- Holds a hand shutoff valve above and in front of a sliding cutting-head carrier.
- Datum: the carrier's upright front face, its top edge, and the valve's middle plane (x = 0).
- Carrier: two M6 threads in the front face at x = ±13, 11 below the top edge.
- Valve: its flat back stands 60 in front of that face. Its body is 50 wide and reaches from 10 to 60 above the edge. Its two M5 screws pass through at x = ±16, 47 above the edge.
- Load: a hand pushing with 100 N on the handle, 125 above the edge.
- The heads are moved by hand, so weight counts.
- Constant water spray.
- 120 a year.

A 100 N push acts 136 mm above the carrier's screws, which is 13.6 Nm. The stand grips the carrier over only 23 mm of height, so the two M6 share about 1.2 kN, which they hold easily. A bent sheet bracket would spring under the hand, so I use a solid block of 6061, 50 mm wide like the valve and 60 deep. Anodising deals with the spray.

The front face is 98 mm high, to back the valve. The rear corner carries nothing, so one 45 degree saw cut takes it off and leaves 38 mm of height at the carrier. At the valve's screws the block is still 28 mm thick, nearly twice the depth of their holes.

The M6 holes run right through, below the valve, so a key reaches them with the valve fitted. Flat bar, one mitre and four holes need no milled faces.

The model, in build123d:

```python
"""Shutoff stand. Its origin lies 20 to the left (-x) of the valve's middle plane, 70 in front (-y) of the carrier's face and 119 below the carrier's top edge."""

from itertools import product as combinations
from build123d import *

BACK = (0, 1, 0)
UP = (0, 0, 1)


def pair(half, middle=0):
    return (middle - half, middle + half)


def span(size, middle=0):
    return pair(size / 2, middle)


def grid(x, y, z):
    """All points with one of these x, y and z."""
    return list(combinations(*(v if isinstance(v, (list, tuple)) else [v] for v in (x, y, z))))


PITCH = {3: 0.5, 4: 0.7, 5: 0.8, 6: 1, 8: 1.25, 10: 1.5, 12: 1.75, 16: 2, 20: 2.5}  # ISO 261 coarse
CLEAR = {3: 3.4, 4: 4.5, 5: 5.5, 6: 6.6, 8: 9, 10: 11, 12: 13.5, 16: 17.5, 20: 22}  # ISO 273 medium
TRACK_Z = 1356
JET_Y = -520
HEAD_AT = Vector(0, JET_Y, TRACK_Z)
CARRIER_Y = (-450, -402)
SHUTOFF_X = 20
SHUTOFF = (50, 20, 50)
SHUTOFF_SCREWS = (pair(16), 1522)
STAND_Z, STAND_SCREWS = (1452, 1550), (pair(13), 1464)
CUT = Mode.SUBTRACT


def about(datum):
    """Features are given in the machine's coordinates, with x from the cutting head's middle; the piece's origin lies at datum."""
    return Locations(-Vector(datum))


def block(x, y, z, mode=Mode.ADD):
    with Locations((sum(x) / 2, sum(y) / 2, sum(z) / 2)):
        Box(abs(x[1] - x[0]), abs(y[1] - y[0]), abs(z[1] - z[0]), mode=mode)


def rod(d, points, way, length, mode=Mode.ADD):
    with Locations(*(Plane(p, z_dir=way).location for p in points)):
        Cylinder(d / 2, length, align=(Align.CENTER, Align.CENTER, Align.MIN), mode=mode)


def drill(d, points, way, depth):
    rod(d, points, way, depth, CUT)


def tap(d, points, way, depth, pitch=None):
    """Blind threads, with the core hole three pitches deeper."""
    pitch = pitch or PITCH[d]
    drill(d, points, way, depth)
    drill(round(d - pitch + 0.01, 1), points, way, depth + 3 * pitch)


def mitre(at, normal):
    """Saws off all that lies on the normal's side."""
    split(bisect_by=Plane(at, z_dir=normal), keep=Keep.BOTTOM)


front = JET_Y + SHUTOFF[1] / 2
with BuildPart() as stand, about(HEAD_AT):
    block(span(SHUTOFF[0], SHUTOFF_X), (front, CARRIER_Y[0]), (STAND_Z[0], STAND_Z[1] + 30))
    mitre(Vector(0, front, STAND_Z[1]) - HEAD_AT, Vector(UP).rotate(Axis.X, -45))
    drill(CLEAR[6], grid([SHUTOFF_X + x for x in STAND_SCREWS[0]], front, STAND_SCREWS[1]), BACK, CARRIER_Y[0] - front)
    tap(5, grid([SHUTOFF_X + x for x in SHUTOFF_SCREWS[0]], front, SHUTOFF_SCREWS[1]), BACK, 12)

result = stand.part
```
